Please design the piece that hangs one side of a 177 mm high, 19 inch electronics rack on its cabinet post. We need 600 a year.

Measure x outward from the side plate's outer face, y back from the front rails' face, and z from mid-height.

- Post: M6 screws at x = 13.9, z = ±50.8. The standard puts the outer edge at x = 22.7.
- Side plate: 2.66 mm thick, M4 screws at y = 16, z = 0 and ±82.7. Its front edge starts at y = 0.74. The front rails end against its inner face, at x = -2.66, and their lips reach forward to y = -2.66.
- Front panels: their front face is at y = -2.66, and ours should be flush with it. The nearest panel edge is at x = -2.9.
- Behind the post face, everything must stay within x = 5.9, including 2.7 mm of screw head and washer.

The rack weighs up to 7 kg and has no other support. That pulls 41 N forward at the lower M6 screw, besides 34 N of weight. Indoor cabinet air.

The post and the side plate stand at right angles, so the part is an angle with one constant section. I saw it from a 6063-T6 extrusion, 177 mm long, then mill the slots, drill the holes and anodise.

The room beside the side plate sets the leg: 5.9 less 2.7 mm for the screw leaves 3.2 mm, so it is 3 mm thick. The flange is also 3 mm. Its back then lies at y = 0.34, which leaves 0.4 mm to the side plate's edge, enough for the 0.4 mm root radius.

The flange also runs inward over the plate's edge, to 0.5 mm from the front panel, and hides all but 0.3 mm of it. It ends at x = -2.36, 0.3 mm short of the rails' ends. With no clearance there, a flange 0.2 mm too long on a plate 0.1 mm too thin would hold the leg 0.3 mm off the plate.

The lower screw holds back 41 N at 10.9 mm from the leg. On a 25 mm width that is 41 x 10.9/(25 x 3²/6) = 12 MPa, which is low for this alloy.

The slots are 10.3 x 7 mm, long sideways, so M6 screws can follow posts that stand 2 mm out of place. The leg has three 4.5 mm holes for the M4 screws.

CAD program (OpenSCAD, mm):

```openscad
// Rack ear. x = 0 is the side plate's inner face, 2.66 mm inward of its outer face;
// y = 0 is the front rails' face and z = 0 is mid-height.

$fn = 96;

WIDTH = 482.6;
HEIGHT = 177;
MID = HEIGHT / 2;
RAIL_L = 431.8;
SHEET = 2.66;
CLEAR_M4 = 4.5;
PORT_Y = 16;
PORT_Z = 5.8;
EAR_T = 3;
EAR_LEG = 24;
EAR_R = 0.4;
EAR_PLAY = 0.3;  // between the flange and the rails' ends
EAR_SLOT = [10.3, 7];
EAR_SLOTS_X = 465;
EAR_SLOTS_Z = 101.6;

EAR_NUT = [PORT_Y, MID];
EAR_HOLES = [EAR_NUT, [PORT_Y, PORT_Z], [PORT_Y, HEIGHT - PORT_Z]];

eps = 0.1;

module ear_section() {
    // Outer corners, then inner ones
    offset(r = EAR_R) offset(delta = -EAR_R)
        offset(r = -EAR_R) offset(delta = EAR_R)
            union() {
                translate([EAR_PLAY, -SHEET])
                    square([(WIDTH - RAIL_L) / 2 - EAR_PLAY, EAR_T]);
                translate([SHEET, 0])
                    square([EAR_T, EAR_LEG]);
            }
}

module slot(size) {
    hull()
        for (side = [-1, 1])
            translate([side * (size[0] - size[1]) / 2, 0])
                circle(d = size[1]);
}

module ear() {
    difference() {
        linear_extrude(height = HEIGHT, center = true)
            ear_section();

        for (side = [-1, 1])
            translate([(EAR_SLOTS_X - RAIL_L) / 2, 0, side * EAR_SLOTS_Z / 2])
                rotate([90, 0, 0])
                    linear_extrude(height = 2 * EAR_T, center = true)
                        slot(EAR_SLOT);

        for (hole = EAR_HOLES)
            translate([SHEET - eps, hole[0], hole[1] - MID])
                rotate([0, 90, 0])
                    cylinder(d = CLEAR_M4, h = EAR_T + 2 * eps);
    }
}

ear();
```
